- Lets one hand open the hot, curved glass lid of a griddle, and carries the lid's front when it is shut.
- Datum: centre of the pane's inner face on the screw line; x across, y toward the free edge, z toward the food.
- Pane: 4 mm thick, outer radius 404 mm, free edge at y = 18.
- Screws: 3.5 mm, at x = ±42, y = 0, from the food side, tips at z = -12.2. Their heads sit in a backing plate that reaches y = 23.3.
- Shut, the lid rests on the straight front rim of the base, which runs along x at y = 39, z = 10.5.
- Pull: 30 N near y = 45.
- Room: y up to 70, z from -40 to 10.5 where it passes the rim.
- 60,000 a year, in steam and fat.

Fingers need something to lift that stays away from the glass, so the handle reaches past the free edge and over the base's rim. It is an injection moulding in PA6-GF30.

A plate 116 mm wide and about 3 mm thick lies on the outside of the pane, hollowed to its curve. Two blind bosses take the screws, so no metal shows on the outside. A 30 N pull 45 mm from the screws gives about 1350 / 174 mm³ = 8 MPa in this plate.

Beyond the glass it becomes a hollow nose, from y = 23.5 to 53, open toward the food side, with walls of about 3 mm. The edges of its two side walls rest on the rim when the lid is shut. The nose then stands about 13 mm beyond the rim, and fingertips reach under it. Its front leans and is rounded at the top.

The part in CadQuery (millimetres):

```python
"""Lid handle."""

import cadquery as cq

DRAFT = 1
PANE_R = 400
PANE_T = 4
GRIP_SCREW_X = 42
COVER_T = 3
GLASS_SCREW_Z = 6.8
GRIP_W, GRIP_BOTTOM, SCOOP_Y0, SCOOP_Y1, SCOOP_Z = 116, -21, 23.5, 53, 10.5
COVER_Z = -PANE_T - COVER_T


def pad(x0, x1, y0, y1, z0, z1, r=0, draft=DRAFT):
    """A drafted block or pocket."""
    plan = cq.Sketch().rect(x1 - x0, y1 - y0)
    if r:
        plan = plan.vertices().fillet(r).reset()
    return (
        cq.Workplane("XY", origin=((x0 + x1) / 2, (y0 + y1) / 2, z0))
        .placeSketch(plan)
        .extrude(z1 - z0, taper=draft)
    )


def glass_backer(top, screw_xs):
    """A plate on the outer face of the pane, with a blind boss for each screw."""
    x, r = GRIP_W / 2, 11
    screws = [(sx, 0) for sx in screw_xs]
    pane = cq.Workplane("YZ").center(0, PANE_R).circle(PANE_R + PANE_T).extrude(250, both=True)
    plate = (
        cq.Workplane("XY", origin=(0, 0, COVER_Z))
        .moveTo(-x, top)
        .lineTo(-x, GRIP_BOTTOM + r)
        .tangentArcPoint((r, -r))
        .lineTo(x - r, GRIP_BOTTOM)
        .tangentArcPoint((r, r))
        .lineTo(x, top)
        .close()
        .extrude(-1 - COVER_Z, taper=DRAFT)
        .cut(pane)
    )
    return (
        plate
        .copyWorkplane(cq.Workplane("XY", origin=(0, 0, COVER_Z)))
        .pushPoints(screws)
        .circle(8.5 / 2)
        .extrude(GLASS_SCREW_Z - 21.5 - COVER_Z, taper=3)
        .copyWorkplane(cq.Workplane("XY", origin=(0, 0, -3)))
        .pushPoints(screws)
        .circle(3 / 2)
        .cutBlind(GLASS_SCREW_Z - 19.8 + 3, taper=0.5)
    )


def scoop_side(inset):
    """The lid handle seen from its side, as a long prism: its nose leans and is rounded."""
    y, z = SCOOP_Y1 - 1.2 * inset, COVER_Z + inset
    nose = (y + (z - SCOOP_Z) / 2, z)
    side = (
        cq.Sketch()
        .polygon([(-60, z), nose, (y, SCOOP_Z), (y, 60), (-60, 60), (-60, z)])
        .vertices(cq.selectors.NearestToPointSelector((*nose, 0)))
        .fillet(10 - inset)
        .reset()
    )
    return cq.Workplane("YZ").placeSketch(side).extrude(GRIP_W, both=True)


x = GRIP_W / 2
scoop = pad(2.8 - x, x - 2.8, SCOOP_Y0 + 2.8, SCOOP_Y1, SCOOP_Z, COVER_Z, 1.5).intersect(scoop_side(COVER_T))
handle = (
    pad(-x, x, SCOOP_Y0, SCOOP_Y1 + 2, COVER_Z, SCOOP_Z)
    .intersect(scoop_side(0))
    .cut(scoop)
    .union(glass_backer(SCOOP_Y0 + 1, (-GRIP_SCREW_X, GRIP_SCREW_X)))
)

result = handle
```
